- Core of a joint drive: joins bearing, gear, motor and lower link. 4 a year.
- Datum: joint axis; z outward from the drive's inner face.
- Roller bearing Ø80, z 13–26; its clamp has fifteen M4 screws on Ø89, every 22.5°, none at −90°.
- Gear ring Ø85, z 51–61, twelve M4 on Ø75. Its cup flexes inside Ø63.1.
- Motor plate meets the housing at z 56.5: six M3 on Ø91.5.
- Lower link: face z 30, bore Ø98.02 to z 49, twelve M4 on Ø108.
- Stop block: two 6 mm dowels on Ø108, at −150° ± 5.5° (left leg) or −30° ± 5.5° (right).
- Upper link turns round it up to z 21.5, bore Ø99.2.
- A 2 mm encoder lead enters at −90°, radius 44.5, and leaves through the link's slot.
- Torque 150 N m, 280 momentary; tilting 250 N m. Grease inside.

Gear and bearing must share one axis, so this is a turned piece with a seat at each end: Ø80 for the bearing, Ø85.02 for the gear ring. 7075 keeps it light.

The bearing's seat starts at z 15.5, so the ring stands 2.5 mm out for its clamp. A 7.5 mm flange at z 22.5–30 takes the link's screws and the dowels. It has dowel holes for both legs, so one housing serves left and right.

Between z 33 and 43 the outside is turned down to Ø69.2. This saves mass and gives the encoder's lead a way out to the slot. A 2 mm wall remains, and it carries the gear's torque: 280,000 / (2π × 33.6² × 2) = 20 MPa. The bore of Ø65.2 leaves 1 mm round the flexing cup.

The link is centred by the two lands that remain beside the groove.

The gear ring's twelve screw holes break through into the groove at z 43, as only 8 mm of metal lies under the ring. A blind hole would take 8.1 mm: 6 for an M4 × 16 screw through the 10 mm ring, and 2.1 for the tap. Grease would creep out along open threads, so these screws are set in a sealing threadlocker, with screws and holes degreased first.

The part in CadQuery (millimetres):

```python
"""Gear housing."""

import math
import cadquery as cq

LEFT, RIGHT = 1, -1
PITCH = {2: 0.4, 2.5: 0.45, 3: 0.5, 4: 0.7, 5: 0.8, 6: 1, 8: 1.25}
CLEAR = {2: 2.4, 2.5: 2.9, 3: 3.4, 4: 4.5, 5: 5.5, 6: 6.6, 8: 9}
DOWEL_D = 6
PLAY = 0.01  # off the radius of a spigot
BOLT_R = 54
BONE_SCREWS = 12
HOUSING_R, MOUNT_R, MOUNT_Z = 49, 58.5, (22.5, 30)
STOP_AT = {LEFT: -150, RIGHT: -30}
STOP_PIN_HALF = 5.5
ROLLER_R, ROLLER_Z = (25, 40), (13, 26)  # crossed roller bearing 50 x 80 x 13
CLAMP_Z, CLAMP_BOLT_R, CLAMP_PLACES = (9, 15.5), 44.5, 16  # half as thick as the bearing is wide
SPLINE_R, SPLINE_Z, SPLINE_BOLT_R, SPLINE_SCREWS = 42.5, (51, 61), 37.5, 12  # strain wave set 25
RIM_TOP, MOTOR_BOLT_R, MOTOR_SCREWS = 56.5, 45.75, 6  # the circular spline stands above the rim and centres the motor plate


def polar(radius, degrees):
    return radius * math.cos(math.radians(degrees)), radius * math.sin(math.radians(degrees))


def circle_of(radius, count, start=None):
    """A bolt circle; without a start, it straddles the axes."""
    return [polar(radius, (180 / count if start is None else start) + 360 * k / count) for k in range(count)]


def chamfered(profile):
    """The corners of a turned profile; (r, z, c) is a corner with a chamfer of c."""
    points = []
    for k, (r, z, *c) in enumerate(profile):
        for other in (profile[k - 1], profile[(k + 1) % len(profile)]) if c else [None]:
            share = c[0] / math.hypot(other[0] - r, other[1] - z) if other else 0
            points.append((r + share * (other[0] - r), z + share * (other[1] - z)) if other else (r, z))
    return points


def drilled(body, z, spots, *steps, up=False):
    """Holes that go down, or up, from a level; a step is (diameter, depth)."""
    for diameter, depth in steps:
        holes = cq.Workplane("XY", origin=(0, 0, z)).pushPoints(spots).circle(diameter / 2)
        body = body.cut(holes.extrude(depth if up else -depth))
    return body


def tapped(body, z, spots, size, depth, up=False):
    """Blind threads, drilled three pitches deeper."""
    core = round(size - PITCH[size] + 0.001, 2 if size < 3 else 1)
    return drilled(body, z, spots, (size, depth), (core, depth + 3 * PITCH[size]), up=up)


GEAR_HOUSING = [(ROLLER_R[1], CLAMP_Z[1], 0.5), (HOUSING_R, CLAMP_Z[1], 0.4), (HOUSING_R, MOUNT_Z[0]), (MOUNT_R, MOUNT_Z[0], 0.4), (MOUNT_R, MOUNT_Z[1], 0.4), (HOUSING_R - PLAY, MOUNT_Z[1]),
                (HOUSING_R - PLAY, 33), (34.6, 33), (34.6, 43), (HOUSING_R - PLAY, 43), (HOUSING_R - PLAY, RIM_TOP, 0.5), (SPLINE_R + PLAY, RIM_TOP, 0.5), (SPLINE_R + PLAY, SPLINE_Z[0]),
                (32.6, SPLINE_Z[0], 0.4), (32.6, 27), (35.5, 27), (35.5, ROLLER_Z[1]), (ROLLER_R[1], ROLLER_Z[1])]
STOP_PINS = {side: [polar(BOLT_R, at + k * STOP_PIN_HALF) for k in (-1, 1)] for side, at in STOP_AT.items()}
CLAMP_SCREWS = circle_of(CLAMP_BOLT_R, CLAMP_PLACES, -90)[1:]  # the read head takes the lowest place
READER_LEAD_AT = polar(CLAMP_BOLT_R, -90)


housing = cq.Workplane("XZ").polyline(chamfered(GEAR_HOUSING)).close().revolve(360, (0, 0), (0, 1))
housing = tapped(housing, CLAMP_Z[1], CLAMP_SCREWS, 4, 11, up=True)
housing = drilled(housing, CLAMP_Z[1], [READER_LEAD_AT], (CLEAR[3], 19), up=True)
housing = drilled(housing, MOUNT_Z[1], circle_of(BOLT_R, BONE_SCREWS), (4, 8))
housing = drilled(housing, MOUNT_Z[1], STOP_PINS[LEFT] + STOP_PINS[RIGHT], (DOWEL_D - 0.02, 8))  # a pair for each leg
housing = drilled(housing, SPLINE_Z[0], circle_of(SPLINE_BOLT_R, SPLINE_SCREWS, 0), (4, 9))  # open into the groove; sealing threadlocker keeps the grease in
housing = tapped(housing, RIM_TOP, circle_of(MOTOR_BOLT_R, MOTOR_SCREWS, 0), 3, 8)

result = housing
```
